Background: the arm frame of a sprue picker swings about a horizontal shaft in a pedestal. The frame hangs on the shaft's front end, and a crank drives its rear end.

Requirements, with x along the axis and negative toward the front:
- Two 6207 bearings (bore 35 mm), inner rings at x = -50 to -33 and 35 to 52. A self-locking KM7 locknut (M35 x 1.5) follows at 52 to 60.
- A loose spacer, bore 35.1 mm, at -68 to -50.
- Frame hub, bore 30 mm, at -108 to -68. An M12 screw with a washer draws it back against the spacer.
- Crank hub, bore 30 mm, at 94 to 120, slit and clamped.
- Keys 8 x 7 mm, 32 mm long in the frame hub and 20 mm in the crank, on the same side.
- About 20 kg hangs 350 mm ahead of the frame hub's rear face; torque reaches 132 N m.

Bending at the frame hub is 196 N × 0.35 m = 69 N m. In a 30 mm seat with a 4 mm deep keyseat that is 30 MPa. The torque of 132 N m adds 27 MPa of shear, which makes 55 MPa in all (von Mises), so plain C45 is enough. The shaft is turned from both ends, and journals and hub seats are ground in one holding so that they run true to each other. That takes a 60° centre in each end, since a chuck would cover the seat that it grips: the mouth of the M12 hole has a 60° countersink 16 mm wide, and the rear end a centre hole 8.5 mm wide with a 4 mm pilot.

The middle is 42 mm thick, and its two shoulders locate the inner rings. The journals are 35.01 mm for a press fit. An undercut before the M35 thread lies partly under the rear bearing, so the locknut can close on the ring.

At the front, the step down to 29.99 mm lies 1 mm behind the hub's rear face, and the shaft ends 1 mm inside the hub. The M12 screw therefore clamps hub, spacer and bearing ring against the shoulder, and never bottoms on the shaft itself. Its thread reaches 25 mm deep; the countersink takes the first 3.5 mm, which leaves 21.5 mm.

Behind the thread the shaft is 32.6 mm, so the rear bearing slides on freely. The shaft ends 1 mm beyond the crank hub.

The model, in FreeCAD:

```python
"""Swing shaft, drawn along z: z here is the x of the requirements, from the same zero."""

import math
import FreeCAD as App
import Part
from FreeCAD import Vector

X, Z = Vector(1, 0, 0), Vector(0, 0, 1)
PITCH = {3: 0.5, 4: 0.7, 5: 0.8, 6: 1, 8: 1.25, 10: 1.5, 12: 1.75, 16: 2}
MAIN_BEARING = (35, 72, 17)  # 6207
BEARING_X = (-50, 35)
CRANK_HUB_X = (94, 120)
SEAT_D = 30
KEY_W = 8
KEY_L = (32, 20)
KEY_SEAT = 4
ROOT_X, ROOT_HUB_FRONT = (-116, -68), -108
KEY_X = ((ROOT_HUB_FRONT + ROOT_X[1]) / 2, sum(CRANK_HUB_X) / 2)


def turned(profile, at=0, way=1):
    """A solid round feature through (diameter, distance) points, from z = at, up or down the z axis."""
    ends = [(0, c[1]) for c in (profile[-1], profile[0]) if c[0]]
    points = [Vector(d / 2, 0, at + way * z) for d, z in [*profile, *ends]]
    face = Part.Face(Part.makePolygon(points + points[:1]))
    return face.revolve(Vector(0, 0, 0), Z, 360)


def tapped(at, d, depth):
    """The cutter of a blind tapped hole that goes up from z = at."""
    pitch = PITCH[d]
    core, floor = round(d - pitch + 0.01, 1), depth + 2.5 * pitch
    return turned([(d, 0), (d, depth), (core, depth), (core, floor), (0, floor + 0.3 * core)], at)


def key_seat(z, length):
    """The cutter of a round-ended key seat on the +x side."""
    x, r = SEAT_D / 2 - KEY_SEAT, KEY_W / 2
    low, high = z - length / 2 + r, z + length / 2 - r
    edges = [
        Part.LineSegment(Vector(x, r, low), Vector(x, r, high)).toShape(),
        Part.Arc(Vector(x, r, high), Vector(x, 0, high + r), Vector(x, -r, high)).toShape(),
        Part.LineSegment(Vector(x, -r, high), Vector(x, -r, low)).toShape(),
        Part.Arc(Vector(x, -r, low), Vector(x, 0, low - r), Vector(x, r, low)).toShape(),
    ]
    return Part.Face(Part.Wire(edges)).extrude(X * (SEAT_D - x))


SHAFT_THREAD, JOURNAL_D, HUB_FIT = (53.5, 64), MAIN_BEARING[0] + 0.01, SEAT_D - 0.01
SHAFT = [(SEAT_D - 2, ROOT_HUB_FRONT + 1), (HUB_FIT, ROOT_HUB_FRONT + 2), (HUB_FIT, ROOT_X[1] + 1), (34, ROOT_X[1] + 1), (JOURNAL_D, ROOT_X[1] + 1.5),
         (JOURNAL_D, BEARING_X[0] + MAIN_BEARING[2]), (42, BEARING_X[0] + MAIN_BEARING[2]), (42, BEARING_X[1]), (JOURNAL_D, BEARING_X[1]), (JOURNAL_D, SHAFT_THREAD[0] - 3.15),
         (32.6, SHAFT_THREAD[0] - 3.15), (32.6, SHAFT_THREAD[0]), (35, SHAFT_THREAD[0]), (35, SHAFT_THREAD[1] - 1.2), (32.6, SHAFT_THREAD[1]), (32.6, CRANK_HUB_X[0]),
         (HUB_FIT, CRANK_HUB_X[0]), (HUB_FIT, CRANK_HUB_X[1]), (SEAT_D - 2, CRANK_HUB_X[1] + 1)]

FRONT_CENTRE, REAR_CENTRE, PILOT_D, PILOT_DEEP = 16, 8.5, 4, 8  # the shaft is ground between centres
CONE = 2 * math.tan(math.radians(30))  # a 60 degree centre widens by so much per mm of depth

part = turned(SHAFT)
part = part.cut(tapped(SHAFT[0][1], 12, 25))
# the front centre is the mouth of the M12 hole, and its cone runs out in the hole
part = part.cut(turned([(FRONT_CENTRE, 0), (0, FRONT_CENTRE / CONE)], SHAFT[0][1]))
part = part.cut(turned([(REAR_CENTRE, 0), (PILOT_D, (REAR_CENTRE - PILOT_D) / CONE), (PILOT_D, PILOT_DEEP), (0, PILOT_DEEP + 0.3 * PILOT_D)],
                       SHAFT[-1][1], -1))
for z, length in zip(KEY_X, KEY_L):
    part = part.cut(key_seat(z, length))

result = part.removeSplitter()
Part.show(result)
```
